The front of a robot vacuum cleaner rests on a small swivelling wheel, and this part holds that wheel. Heights count from the floor, distances from the swivel axis. The wheel is 18 mm across and 13 mm wide, and turns on a 2 mm pin, 18 mm long, which lies 9 mm up and 6.5 mm off the axis. A steel stem on the axis, with a knurled 4 mm foot 5 mm long, is pressed in from above until its collar seats at 24 mm. All this turns endlessly in a round well of 21 mm radius, whose roof is at 25.2 mm. The part carries 10 N, and 30 N when the robot drops off a door sill; it also strikes sill edges head-on, up to 8.5 mm high, and must ride up them. Hair and grit are everywhere. 100,000 are needed a year.

It takes two press fits and repeated knocks, so I want a tough plastic: PA6, injection moulded.

The outside is a round bowl of 19.8 mm radius, which leaves about 1 mm to the well in every direction it can face. Its flat bottom is 5.5 mm up, and from there it slopes outward at 26°, so a sill lifts it instead of stopping it.

Inside, a housing with 1.6 mm walls leaves the wheel 0.4 mm at each side, 0.7 mm in front and 2.5 mm behind, where the bowl's own wall closes it. A rib ties its roof to that wall. The pin's bore is 1.94 mm, so it grips the pin, and it runs right through the bowl so that the pin can be pushed in from the side. At 30 N the pin presses on two walls with 30 / (2 × 2 × 1.6) = 4.7 MPa.

The stem's bore is 3.92 mm in an 8 mm boss. The bowl is open at the top, which keeps most walls near 1.6 mm; two side pins in the mould form the axle's bore. Behind the wheel, a rear wall on the housing would run together with rib and bowl into a lump 3.4 mm thick, twice the rest, which would sink or hold voids. So the pocket has a recess there from below, as high as the pocket, 13 mm wide and with its back rounded to a radius of 18 mm about the swivel axis; that leaves about 1.6 mm, and about 2 mm where the walls meet at the pocket's corners.

CAD program (build123d, mm):

```python
"""Caster fork. About its swivel axis; z counts from the floor. Its bowl slopes outward from its flat bottom, and so rides up a sill."""

import math
from build123d import *

THIN = 1.6
DRAFT = 0.6
LEAD_IN = 0.3
AXLE_PRESS = 1.94
RAMP = 25
CASTER_WELL_R = 21
CASTER_TRAIL = 6.5
CASTER_D = 18
CASTER_W = 13
CASTER_ROOF = 25.2
STEM_D = 4
COLLAR_T = 1.2


def tan(degrees):
    return math.tan(math.radians(degrees))


def outline(*corners):
    """A face through corners (x, y) or (x, y, radius)."""
    points, turns = [Vector(*c[:2]) for c in corners], []
    for k, (corner, p) in enumerate(zip(corners, points)):
        if len(corner) < 3 or not corner[2]:
            turns.append((p, None, p))
            continue
        back, ahead = (points[k - 1] - p).normalized(), (points[(k + 1) % len(points)] - p).normalized()
        half = math.acos(back.dot(ahead)) / 2
        run, middle = corner[2] / math.tan(half), (back + ahead).normalized() * (corner[2] / math.sin(half) - corner[2])
        turns.append((p + back * run, p + middle, p + ahead * run))
    edges = []
    for (start, middle, end), following in zip(turns, turns[1:] + turns[:1]):
        edges += [Edge.make_three_point_arc(start, middle, end)] if middle is not None else []
        edges.append(Edge.make_line(end, following[0]))
    return upward(Face(Wire(edges)))


def upward(face):
    return face if face.normal_at().Z > 0 else -face


def rect(x0, x1, y0, y1, r=0):
    return outline((x0, y0, r), (x1, y0, r), (x1, y1, r), (x0, y1, r))


def oblong(at, length, width, r=0):
    return rect(at[0] - length / 2, at[0] + length / 2, at[1] - width / 2, at[1] + width / 2, r)


def disc(d, at=(0, 0)):
    return Face(Wire.make_circle(d / 2, Plane((*at, 0))))


def inset(shape, by):
    return upward(Face(shape.face().outer_wire().offset_2d(-by, Kind.INTERSECTION)))


def prism(shape, z0, z1, draft=DRAFT, on=Plane.XY):
    """The sketch extruded from z0 to z1, narrowing by the draft as it goes."""
    solid = Solid.extrude(upward(shape.face()).moved(Location((0, 0, z0))), (0, 0, z1 - z0))
    if draft:
        sides = [f for f in solid.faces() if abs(f.normal_at().Z) < 0.5]
        solid = solid.draft(sides, Plane((0, 0, z0), z_dir=(0, 0, z1 - z0)), draft)
    return solid.moved(on.location)


def across(shape, y0, y1, draft=0):
    """A section (x, z) extruded along y."""
    return prism(shape, -y0, -y1, draft, Plane.XZ)


def spun(*corners, start=0, end=360):
    """A section (r, z) revolved about z, between two rim angles."""
    return Solid.revolve(outline(*corners).moved(Plane.XZ.location).rotate(Axis.Z, 180 + start), end - start, Axis.Z)


def rod(d, at, z0, z1, draft=0, on=Plane.XY):
    return prism(disc(d, at), z0, z1, draft, on)


def cut(*solids):
    add(list(solids), mode=Mode.SUBTRACT)


def seat(d, at, z0, z1, draft=0):
    """The bore for a pin or bush, with a lead-in at its mouth z0."""
    throat = z0 + math.copysign(LEAD_IN, z1 - z0)
    return spun((0, z0), (d / 2 + LEAD_IN, z0), (d / 2, throat), (d / 2 - abs(z1 - throat) * tan(draft), z1), (0, z1)).moved(Location((*at, 0)))


r, low, heel, top = CASTER_WELL_R - 1.2, 5.5, 11.5, CASTER_ROOF - 0.05 - COLLAR_T
pocket = oblong((CASTER_TRAIL, 0), CASTER_D + 1.4, CASTER_W + 0.8, 2)
bowl = lambda t: spun((0, low + t), (heel - t / 4, low + t, 8 - t), (r - t - 0.3, low + (r - heel) * tan(RAMP) + t * 0.65, 3 - t), (r - t, CASTER_ROOF - 2.2 + t), (0, CASTER_ROOF - 2.2 + t))
with BuildPart() as fork:
    add(bowl(0))
    cut(bowl(THIN))
    add([prism(inset(pocket, -THIN), CASTER_D + 2.4, 0, -DRAFT) & bowl(0), rod(8, (0, 0), CASTER_D + 1, top, DRAFT)])
    add(prism(rect(CASTER_TRAIL, r - THIN / 2, -4, 4), CASTER_D + 2.4, 0, 0) & bowl(0))  # the wheel's housing runs into the bowl's wall
    cut(prism(pocket, CASTER_D + 0.8, 0, -DRAFT), seat(STEM_D - 0.08, (0, 0), top, CASTER_D), across(disc(AXLE_PRESS, (CASTER_TRAIL, CASTER_D / 2)), -25, 25))
    cut(prism(rect(CASTER_TRAIL, r, -6.5, 6.5), CASTER_D + 0.8, 0, -DRAFT) & rod(2 * (r - THIN - 0.2), (0, 0), CASTER_D + 0.8, 0, -DRAFT))  # behind the wheel only the bowl's wall is left, so that it doesn't sink

result = fork.part
```
